- Takes 1.7 Nm from a plug-in motor at about 1,400 rpm and drives a bronze wheel 30 : 1, all day, in either direction.
- Wheel: 30 teeth, module 2, 20° flanks, right hand, axis 40 mm from the worm's.
- Positions along the worm from the wheel's axis, positive toward the motor.
- Bearings: 6203 (17 mm bore) from -40 to -28 mm; 6005 (25 mm bore) from 31 to 43 mm.
- Seal for a 25 mm shaft: 47 to 54 mm.
- Motor shaft: 14 mm with 5 mm key, from 70 mm in to 40 mm; it must slide out.
- Assembly: the bare worm passes over the mounted wheel from the motor end, 4.3 mm above its running position. At that height the wheel clears a 24 mm diameter.
- Loads at the mesh: thrust 1,200 N either way, separating force 440 N.
- Synthetic oil, never changed. 20,000 a year.

The thread slides all day on bronze, so it needs hard, smooth flanks. I turn the shaft and its thread from 31CrMoV9 bar, then nitride it to about 60 HRC. Nitriding needs no quench, so the thread keeps its form and only needs polishing. Journals and socket are ground.

- **Thread:** one start gives 30 : 1. A 60 mm wheel at 40 mm centres leaves a 20 mm pitch diameter, 24 mm over the tips.
- **Strength:** 440 N over the 71 mm bearing span, plus 1,200 N acting 10 mm off the axis, bends the worm with about 14 Nm. At the 15 mm root that is 42 MPa.
- **Necks of 14.8 mm** beside the thread let the tool run out.
- **Front shoulder of 22 mm:** smaller than the thread, so it passes too.
- **Socket:** the motor shaft engages for 27 mm. The 25 mm journal leaves nearly 3 mm of steel outside the keyway. A relief groove ends the keyway cut.

The part in build123d (millimetres):

```python
"""Worm shaft."""

from math import pi, radians, tan
from build123d import *

BORE_CHAMFER = 0.8
CENTRES = 40
MODULE = 2
TEETH = 30
FLANK = 20
WHEEL_R = MODULE * TEETH / 2
WORM_R, LEAD = CENTRES - WHEEL_R, pi * MODULE
WORM_TIP, WORM_ROOT, THREAD_END = WORM_R + MODULE, WORM_R - 1.25 * MODULE, 15
ROOT_GAP = LEAD / 2 - 2.5 * MODULE * tan(radians(FLANK))
B6203, B6005, B6006, B6202 = (17, 40, 12), (25, 47, 12), (30, 55, 13), (15, 35, 11)
R15, R17, R25, R30 = ((b[0] + 0.012) / 2 for b in (B6202, B6203, B6005, B6006))  # bearing seats, k6
WORM_SHAFT = [(8, -40), (R17, -39), (R17, -28), (11, -28), (11, -25.5), (7.4, -21), (7.4, -THREAD_END - 2), (WORM_TIP, -THREAD_END + 3), (WORM_TIP, THREAD_END - 3),
              (7.4, THREAD_END + 2), (7.4, 21), (15, 29), (15, 31), (R25, 31), (R25, 65), (11.8, 67)]
SHAFT_END_R = 7
KEY_W = 5
SOCKET_R, KEYWAY_W, KEYWAY_TO = (2 * SHAFT_END_R + 0.03) / 2, KEY_W + 0.04, 9.3  # keyed hub 14 that slides on: F7, keyway D10
SOCKET_DRILL = 13.8
SOCKET_END = 35
SOCKET_RELIEF = (9.5, 39)


def turned(profile, mode=Mode.ADD, plane=Plane.XZ, closed=False):
    """Revolves (radius, length) or (radius, length, blend) points about the plane's y; an open profile is closed along the axis."""
    with BuildSketch(plane) as section:
        Polygon(*[p[:2] for p in profile], *([] if closed else [(0, profile[-1][1]), (0, profile[0][1])]))
        for r, length, blend in (p for p in profile if len(p) == 3):
            fillet(section.vertices().sort_by_distance((r, length))[0], blend)
    return revolve(section.sketch, Axis(plane.origin, plane.y_dir), mode=mode)


def band(r0, r1, z0, z1, mode=Mode.ADD, plane=Plane.XZ):
    """A ring of square section: a collar, or, subtracted, a bore, face or groove."""
    return turned([(r0, z0), (r1, z0), (r1, z1), (r0, z1)], mode, plane, closed=True)


with BuildPart() as groove:
    with BuildLine() as turn:
        Helix(LEAD, LEAD, WORM_R)
    wide = ROOT_GAP / 2 + (WORM_TIP + 0.3 - WORM_ROOT) * tan(radians(FLANK))
    with BuildSketch(Plane.XZ):
        Polygon((WORM_ROOT, -ROOT_GAP / 2), (WORM_TIP + 0.3, -wide), (WORM_TIP + 0.3, wide), (WORM_ROOT, ROOT_GAP / 2))
    sweep(path=turn.line, is_frenet=True)
with BuildPart() as worm:
    turned(WORM_SHAFT)
    for k in range(-3, 3):
        add(Pos(0, 0, k * LEAD) * groove.part, mode=Mode.SUBTRACT)
    end = WORM_SHAFT[-1][1]
    turned([(0, SOCKET_END - 2.5), (SOCKET_DRILL / 2, SOCKET_END), (SOCKET_DRILL / 2, end), (0, end)], Mode.SUBTRACT, closed=True)
    turned([(SOCKET_R, SOCKET_RELIEF[1]), (SOCKET_R, end - BORE_CHAMFER), (SOCKET_R + BORE_CHAMFER, end)], Mode.SUBTRACT)
    band(0, SOCKET_RELIEF[0], SOCKET_RELIEF[1] - 2, SOCKET_RELIEF[1], Mode.SUBTRACT)
    with BuildSketch(Plane.XY.offset(end)):
        Rectangle(KEYWAY_TO, KEYWAY_W, align=(Align.MIN, Align.CENTER))
    extrude(amount=SOCKET_RELIEF[1] - end, mode=Mode.SUBTRACT)

result = worm.part
```
